Needed: 300 covers a year for a wet-bench laboratory instrument. Sizes in mm run from the bench under its vertical spindle, front at −y. The chassis is 263.2 wide, its rear wall at y 131.6; M4 screws join it at the sides (y −98 and 117, z 24), rear (x ±90, z 122) and front shelf (x ±80, y −200.5, z 40). Two M25 collars pass the top, z 135, at (0, 0) and (108, 104). A panel falls at 45° from y −147. Down its slope sit an 84 × 50 pane at x −60.5, 56.5 down, with display screws 88 × 65 round it; keys under film at x 18.5 (17.5 × 12.5, 42 down; 30 × 12.5, 73 down) and in a 47 circle at x 81, 57.5 down; board screws at x 43 and 108, 32.5 and 82.5 down. A 108 × 60 seat, spot-welded behind the panel, carries the pane. The instrument runs on 220 V mains, so the cover is earthed by a lead to an M4 stud, welded under the top at (30, 70). Run-off must miss rear sockets below z 92.

At 300 a year a laser-cut, folded cover needs no press tool. I use 1.2 mm steel, powder coated, with the corner seams welded shut and ground so that liquid cannot enter there. The earth stud and the pane's seat are separate pieces, not in the program below. Both are welded on before coating, and the stud is masked: the coat insulates, so the cover's screws alone are no safe earth.

The cover is 266 mm wide. Top, 45° panel, rounded nose and a return under the nose are one folded strip, and the return rests on the shelf. The sides come down outside the chassis to its screws.

At the rear a flange comes 29 mm down outside the wall, then turns out into a gutter: an 11 mm floor and a 12 mm rim at 45°. Water from the top runs along it to the corners, above and clear of the sockets.

The top has only the two 25.3 mm collar holes. In the panel, the openings are 4.5 mm larger than the keys all round, because the film needs free width to give under a finger. The pane's opening leaves 0.5 mm a side, and the pane is bonded to the seat behind it. Small holes take pressed-in standoffs, so no screw head shows on the panel.

CAD program (CadQuery, mm):

```python
"""Cover."""

import math
import cadquery as cq

CLEAR = {3: 3.4, 4: 4.5, 6: 6.6}
CLINCH_HOLE = {3: 4.2, 4: 5.4}
LEAD_IN = 0.5
SHEET = 1.2
BEND_R = 2
SEAM = 0.2  # at the corner seams, which are welded shut with their reliefs and ground flush
CASE_W = 266
CASE_TOP = 135
CASE_REAR = 133
BROW_Y = -147
PANEL_SLOPE = 45
NOSE_Y = -220
NOSE_R = 20
NOSE_BOTTOM = 40
SIDE_BOTTOM = 17
SIDE_KNEE = (-113, 24)
SIDE_FOOT_R = 3
SIDE_SCREW_Z = 24
SIDE_SCREW_Y = (-98, 117)
RELIEF = 1  # past the end of a bend
REAR_LAP = 29  # the rear flange laps over the rear wall
GUTTER = (11, 12, 45)  # floor, rim and the rim's slope; leads what runs off the top past the sockets, to the corners
GUTTER_R = 4  # at the corners of its rim
REAR_SCREWS = (180, 122)  # apart and height
NOSE_RETURN = 27  # rests on the shelf
NOSE_SCREWS = [(-80, -200.5), (80, -200.5)]
DISPLAY_AT = (-60.5, -56.5)
WINDOW = (84, 50, SHEET)  # clear pane behind the overlay, flush with the panel
WINDOW_PLAY = 0.5  # a side
START_KEY = (18.5, -42, 17.5)  # x, y, length
PAUSE_KEY = (18.5, -73, 30)
KEY_H = 12.5
PAD_AT = (81, -57.5)
ARROW_R = (16, 23.5)
KEY_RIM = 4.5  # of free film round the keys, over their openings in the panel, so that it gives at 1 to 2.5 N
DISPLAY_HOLES = (88, 65)  # 12864 display module
KEY_BOARD_AT = (60, -57.5)
KEY_BOARD_HOLES = [(x, y) for x in (-17, 48) for y in (-25, 25)]
COLLAR_HOLE = 25.3
ROW_ANGLE = 44
POST_R = 150
OUTER_R = BEND_R + SHEET
FLANGE_W = CASE_W - 2 * (SHEET + SEAM)
TOP_END = CASE_REAR - OUTER_R
NOSE_TOP = CASE_TOP - (BROW_Y - NOSE_Y) * math.tan(math.radians(PANEL_SLOPE))
BROW_END = BROW_Y + OUTER_R * math.tan(math.radians(PANEL_SLOPE / 2))


def polar(radius, angle):
    return radius * math.cos(math.radians(angle)), radius * math.sin(math.radians(angle))


def corners(width, height, at=(0, 0)):
    return [(at[0] + x * width / 2, at[1] + y * height / 2) for x in (-1, 1) for y in (-1, 1)]


def shifted(points, by):
    return [(x + by[0], y + by[1]) for x, y in points]


POST_AT = polar(POST_R, ROW_ANGLE)
REAR_SCREWS_AT = [(side * REAR_SCREWS[0] / 2, REAR_SCREWS[1]) for side in (1, -1)]
DISPLAY_STANDOFFS = corners(*DISPLAY_HOLES, DISPLAY_AT)
KEY_STANDOFFS = shifted(KEY_BOARD_HOLES, KEY_BOARD_AT)


def rounded(sketch, corner, radius):
    """The sketch with a fillet at the vertex nearest to the given corner."""
    return sketch.reset().vertices(cq.selectors.NearestToPointSelector(corner)).fillet(radius).reset()


def folded(points, radii):
    """The section of a strip that is folded along the given corners of its left face."""
    ways = [(cq.Vector(*b) - cq.Vector(*a)).normalized() for a, b in zip(points, points[1:])]
    rights = [cq.Vector(way.y, -way.x) for way in ways]
    inner = [
        (cq.Vector(*point) + (a + b) * (SHEET / (1 + a.dot(b)))).toTuple()[:2]
        for point, a, b in zip(points, [rights[0], *rights], [*rights, rights[-1]])
    ]
    strip = cq.Sketch().polygon([*inner, *points[::-1], inner[0]])
    for point, mate, radius, a, b in zip(points[1:], inner[1:], radii, ways, ways[1:]):
        convex = a.cross(b).z < 0
        for corner, outside in ((point, convex), (mate, not convex)):
            strip = rounded(strip, corner, radius + SHEET * outside)
    return strip


def side_outline():
    """A side wall of the cover below its bend, in y and z; its front edge follows the inside of the panel."""
    inset, top = SHEET + SEAM, CASE_TOP - OUTER_R
    slope, half = math.radians(PANEL_SLOPE), math.radians(90 - PANEL_SLOPE) / 2
    nose = (NOSE_Y + inset, NOSE_TOP - inset * math.tan(half))
    brow = (nose[0] + (top - LEAD_IN - nose[1]) / math.tan(slope), top - LEAD_IN)
    foot = (SIDE_KNEE[0], SIDE_BOTTOM)
    points = [
        (CASE_REAR, SIDE_BOTTOM),
        (CASE_REAR, brow[1]),
        (TOP_END, brow[1]),
        (TOP_END, top),
        (BROW_END, top),
        (BROW_END, brow[1]),
        brow,
        nose,
        (nose[0], NOSE_BOTTOM),
        SIDE_KNEE,
        foot,
    ]
    side = cq.Sketch().polygon([*points, points[0]])
    side = rounded(side, foot, SIDE_FOOT_R)
    side = rounded(side, nose, NOSE_R - inset)
    return side.push([(y, SIDE_SCREW_Z) for y in SIDE_SCREW_Y]).circle(CLEAR[4] / 2 + SEAM, mode="s").reset()


def panel_holes():
    holes = (
        cq.Sketch()
        .push([DISPLAY_AT])
        .rect(*[side + 2 * WINDOW_PLAY for side in WINDOW[:2]])
        .reset()
        .vertices()
        .fillet(2)
        .reset()
        .push([PAD_AT])
        .circle(ARROW_R[1] + KEY_RIM)
    )
    for x, y, length in (START_KEY, PAUSE_KEY):
        holes = holes.reset().push([(x, y)]).slot(length - KEY_H, KEY_H + 2 * KEY_RIM)
    return holes.reset().push([*DISPLAY_STANDOFFS, *KEY_STANDOFFS]).circle(CLINCH_HOLE[3] / 2).reset()


half, side_top = CASE_W / 2, CASE_TOP - OUTER_R
front = folded(
    [(NOSE_Y + NOSE_RETURN, NOSE_BOTTOM), (NOSE_Y, NOSE_BOTTOM), (NOSE_Y, NOSE_TOP), (BROW_Y, CASE_TOP), (BROW_END + 1, CASE_TOP)],
    [BEND_R, NOSE_R - SHEET, BEND_R],
)
top = folded(
    [(-half, side_top - LEAD_IN), (-half, CASE_TOP), (half, CASE_TOP), (half, side_top - LEAD_IN)],
    [BEND_R, BEND_R],
)
gutter = shifted([(0, 0), *shifted([(0, 0), polar(*GUTTER[1:])], (GUTTER[0], 0))], (CASE_REAR, CASE_TOP - REAR_LAP))
rear = folded([(TOP_END - 1, CASE_TOP), (CASE_REAR, CASE_TOP), *gutter], [BEND_R] * 3)
reach = BROW_END - BROW_Y

cover = cq.Workplane("YZ").placeSketch(front).extrude(half, both=True)

# rear flange with its gutter
flange = (
    cq.Workplane("YZ")
    .placeSketch(rear)
    .extrude(FLANGE_W / 2, both=True)
    .edges()
    .filter(lambda edge: abs(edge.Length() - SHEET) < 0.01 and edge.Center().y > CASE_REAR + GUTTER[0])
    .fillet(GUTTER_R)
)
cover = cover.union(flange)

# the return and the rear flange lie between the sides
for x, z, y in ((FLANGE_W / 2, NOSE_BOTTOM + RELIEF, NOSE_Y), (half - OUTER_R, CASE_TOP - RELIEF, CASE_REAR)):
    cover = cover.cut(
        cq.Workplane("XZ")
        .pushPoints([(side * (x + OUTER_R / 2), z) for side in (1, -1)])
        .rect(OUTER_R, 2 * OUTER_R)
        .extrude(-y)
    )

# corner reliefs
relief = (
    cq.Workplane("XY", origin=(0, BROW_Y, CASE_TOP))
    .transformed(rotate=(PANEL_SLOPE / 2, 0, 0))
    .polyline([(half - OUTER_R, reach), (half, -reach), (half, 4 * reach), (half - OUTER_R, 4 * reach)])
    .close()
    .extrude(OUTER_R, both=True)
)
cover = cover.cut(relief).cut(relief.mirror("YZ"))

cover = cover.union(cq.Workplane("XZ", origin=(0, TOP_END, 0)).placeSketch(top).extrude(TOP_END - BROW_END))
for x in (half - SHEET, -half):
    cover = cover.union(cq.Workplane("YZ", origin=(x, 0, 0)).placeSketch(side_outline()).extrude(SHEET))

cover = cover.cut(
    cq.Workplane("XY", origin=(0, 0, CASE_TOP))
    .pushPoints([(0, 0), POST_AT])
    .circle(COLLAR_HOLE / 2)
    .extrude(SHEET + 1, both=True)
)
cover = cover.cut(
    cq.Workplane("XY", origin=(0, BROW_Y, CASE_TOP))
    .transformed(rotate=(PANEL_SLOPE, 0, 0))
    .placeSketch(panel_holes())
    .extrude(SHEET + 1, both=True)
)
cover = cover.cut(
    cq.Workplane("XZ", origin=(0, CASE_REAR, 0))
    .pushPoints(REAR_SCREWS_AT)
    .circle(CLEAR[4] / 2 + SEAM)
    .extrude(SHEET + 1, both=True)
)
cover = cover.cut(
    cq.Workplane("XY", origin=(0, 0, NOSE_BOTTOM))
    .pushPoints(NOSE_SCREWS)
    .circle(CLINCH_HOLE[4] / 2)
    .extrude(SHEET + 1, both=True)
)

result = cover
```
